Design the plate that closes the outer end of a vane pump's second stage, carries a 17.97 mm journal at 1,440 rpm under 80 N, and holds the oil pump on its outer face. From the shaft (right, up, seen from the motor), oil at 0.7 bar arrives outside at (24, 0) and must reach the journal, a gallery inside at (42, 0), and the evacuated chamber at (32.5, 0), which wants 0.2 L/min. M6 bolts pass at (±42, 14) and (±29, −39); 8 mm dowels at (±40.5, −21) are fixed here; M4 screws at (−42, −3) and (42, 28) pull the cylinder on, with a flat sheet lying over the second. The oil pump has M4 screws at −27 and 13 across, −20 and 24 up, and 4 mm dowels at (0, ±21). An oil tray on the neighbours, floor at height 51, ends against this plate and holds 2 mm; 3,000 a year.

The plate is its own bearing: cast iron, 12 mm thick, with an 18 mm honed bore. 80 N makes less than 0.5 MPa there, so a bush would only add a part and a fit.

One cross hole does all the oil work. It is drilled 4.2 mm wide from the side to the bore, at mid-thickness and shaft height, and its mouth is tapped M5 for a plug. The 3 mm entry, the 4 mm gallery and the jet all run into it. The jet is 0.6 mm: 0.28 mm² × 20 m/s × 0.6 gives 3.4 cm³/s, or 0.2 L/min.

The 8 mm dowels are pressed into 7.985 mm holes. The M4 lock screws sit in counterbores 4.5 mm deep, so their 4 mm heads stay below the sheet. The top stands at height 53 and dams the tray. The sand casting has 2.5 mm of stock on both faces and the top.

CAD program (CadQuery, mm):

```python
"""Front plate."""

import cadquery as cq

PITCH = {3: 0.5, 4: 0.7, 5: 0.8, 6: 1, 8: 1.25}
CLEAR = {3: 3.4, 4: 4.5, 5: 5.5, 6: 6.6, 8: 9}
SMALL_TAP = (4, 7.2)


def square(half_x, half_y, x=0, y=0):
    return [(x + i * half_x, y + j * half_y) for i, j in ((-1, -1), (1, -1), (1, 1), (-1, 1))]


def pair(x, y):
    return [(-x, y), (x, y)]


END_PLATE_T = 12
STACK_W, STACK_TOP, STACK_BOTTOM, STACK_R, STACK_STOCK = 98, 53, -49, (8, 30), 2.5
TIE_BOLTS = pair(42, 14) + pair(29, -39)
DOWELS = pair(40.5, -21)
DOWEL_D = 8
DOWEL_FIT = 0.015
LOCK_SCREWS, LOCK_CBORE = [(-42, -3), (42, 28)], (8, 4.5)
BEARING_D = 18
GALLERY = (42, 0)
GALLERY_D = 4
GALLERY_TAP = (5, 5.7)
OIL_ENTRY = (24, 0)
JET = (32.5, 0)
SECOND_JET = 0.6
OILER_SCREWS, OILER_DOWELS, OILER_DOWEL = square(20, 22, x=-7, y=2), [(0, -21), (0, 21)], (4, 12)
OIL_HOLE = 3


def bore(plane, spots, d, depth):
    """Holes that go in against the plane's normal, or along it if depth is negative."""
    return plane.pushPoints(spots).circle(d / 2).extrude(-depth)


def tap_drill(d, depth):
    """Diameter and depth of the drilled hole under a thread."""
    pitch = PITCH[d]
    return round(d - pitch + 0.01, 1), depth + 1.7 * pitch * (1 if depth > 0 else -1)


def stack_blank(t):
    """The cast outline that plates and cylinders share, with its top machined; it parts half way."""
    outline = (
        cq.Sketch()
        .rect(STACK_W, STACK_TOP - STACK_BOTTOM + STACK_STOCK)
        .vertices(">Y")
        .fillet(STACK_R[0])
        .reset()
        .vertices("<Y")
        .fillet(STACK_R[1])
        .reset()
    )
    return (
        cq.Workplane("XY", origin=(0, (STACK_TOP + STACK_BOTTOM + STACK_STOCK) / 2, t / 2))
        .placeSketch(outline)
        .extrude(t / 2, taper=1.2)
        .mirror("XY", (0, 0, t / 2), union=True)
        .intersect(cq.Workplane("XY").box(2 * STACK_W, 2 * STACK_TOP, t, centered=(True, True, False)))
    )


back = cq.Workplane("XY")
face = cq.Workplane("XY", origin=(0, 0, END_PLATE_T))
side = cq.Workplane("YZ", origin=(STACK_W / 2, 0, 0))
feed = [(GALLERY[1], END_PLATE_T / 2)]

# A cross hole, plugged at its mouth, joins the oil gallery to the bearing.
plate = (
    stack_blank(END_PLATE_T)
    .cut(bore(back, [(0, 0)], BEARING_D, -END_PLATE_T))
    .cut(bore(back, TIE_BOLTS, CLEAR[6], -END_PLATE_T))
    .cut(bore(back, DOWELS, DOWEL_D - DOWEL_FIT, -END_PLATE_T))
    .cut(bore(side, feed, tap_drill(*GALLERY_TAP)[0], STACK_W / 2))
    .cut(bore(side, feed, *GALLERY_TAP))
)

# The gallery ends in the face toward the cylinder, and its jet oils that stage.
end_plate = (
    plate
    .cut(bore(face, [GALLERY], GALLERY_D, END_PLATE_T / 2 + 1))
    .cut(bore(face, [JET], SECOND_JET, END_PLATE_T / 2))
    .cut(bore(face, LOCK_SCREWS, CLEAR[4], END_PLATE_T))
    .cut(bore(back, LOCK_SCREWS, LOCK_CBORE[0], -LOCK_CBORE[1]))
)

result = (
    end_plate
    .cut(bore(back, [OIL_ENTRY], OIL_HOLE, -END_PLATE_T / 2))
    .cut(bore(back, OILER_SCREWS, SMALL_TAP[0], -SMALL_TAP[1]))
    .cut(bore(back, OILER_SCREWS, *tap_drill(SMALL_TAP[0], -SMALL_TAP[1])))
    .cut(bore(back, OILER_DOWELS, OILER_DOWEL[0] - 0.01, -OILER_DOWEL[1] / 2 - 1))
    .cut(bore(back, OILER_DOWELS, OILER_DOWEL[0] - 0.2, -OILER_DOWEL[1] / 2 - 2))
)
```
